A robot's dock touches two metal pads on its rear wall to charge it, with 20 V and 2.5 A; each robot has two, so 200,000 are needed a year. Measured from the top of a chassis post and outward from its axis, the wall's outside lies at 13 mm, is 3 thick, and has a slot about 17 wide and 2.6 high, from 0.3 below the post's top upward. The dock needs a face 16 wide and 14 high outside the wall, flat over at least its upper 10, from the post's level upward, and the lead arrives 3.5 behind the post's axis. Dock springs rub on the face every day, and mopping water may splash it.

One bent strip does the whole job, with no joint between the pad and the lead. It is 16 mm wide and 0.5 thick, in phosphor bronze, which conducts, springs back when the dock pushes, and doesn't rust. Nickel plating keeps the rubbed face clean. At the screw hole 2.5 A passes 13.5 × 0.5 = 6.75 mm², or 0.4 A/mm², so it stays cool.

The foot goes in through the slot from outside and lies on the post, where a 2.2 mm screw holds it through a 2.5 mm hole. A tail that ends 4 mm behind the hole's centre takes the lead. Outside, the strip turns up into a face 14 high, flat over its upper 12, that lies against the wall, so the dock's push goes into the wall and not into the bend. The inside of the bend has a radius of 1.5, three times the thickness, so it doesn't crack. A progressive die makes it from strip. The face stands at least 0.5 proud of the wall, where square corners or a burr could cut a hand that wipes the pads or lifts the robot. So its two upper corners have a radius of 1 mm, which leaves it 16 wide and 14 high, and the die punches the strip so that its burr faces the wall, on the inside of the bend.

The part in FreeCAD (millimetres):

```python
"""Charging contact."""

import math
import FreeCAD as App
import Part
from FreeCAD import Vector

SMALL_CLEAR = 2.5
CONTACT_TAIL = 4
CONTACT_BEND = 1.5
CONTACT_CORNER = 1
CONTACT = (16, 0.5, 13.6, 14)

wide, t, foot, face = CONTACT
x0 = -wide / 2
outer = CONTACT_BEND + t
bend_y, bend_z = foot - outer, outer
diagonal = math.sqrt(0.5)


def line(a, b):
    """A straight edge between two points (y, z) of the profile."""
    return Part.LineSegment(Vector(x0, *a), Vector(x0, *b)).toShape()


def bend(r):
    """A quarter arc of radius r, from the tail up to the face."""
    return Part.Arc(
        Vector(x0, bend_y, bend_z - r),
        Vector(x0, bend_y + r * diagonal, bend_z - r * diagonal),
        Vector(x0, bend_y + r, bend_z),
    ).toShape()


profile = Part.Wire([
    line((-CONTACT_TAIL, 0), (bend_y, 0)),
    bend(outer),
    line((foot, bend_z), (foot, face)),
    line((foot, face), (foot - t, face)),
    line((foot - t, face), (foot - t, bend_z)),
    bend(CONTACT_BEND),
    line((bend_y, t), (-CONTACT_TAIL, t)),
    line((-CONTACT_TAIL, t), (-CONTACT_TAIL, 0)),
])
contact = Part.Face(profile).extrude(Vector(wide, 0, 0))
contact = contact.cut(Part.makeCylinder(SMALL_CLEAR / 2, 3 * t, Vector(0, 0, -t)))

# the face's upper corners, which hands touch; the burr faces the wall
corners = [
    e for e in contact.Edges
    if abs(e.CenterOfMass.z - face) < 1e-4 and abs(abs(e.CenterOfMass.x) - wide / 2) < 1e-4
]
contact = contact.makeFillet(CONTACT_CORNER, corners)

result = contact
Part.show(result)
```
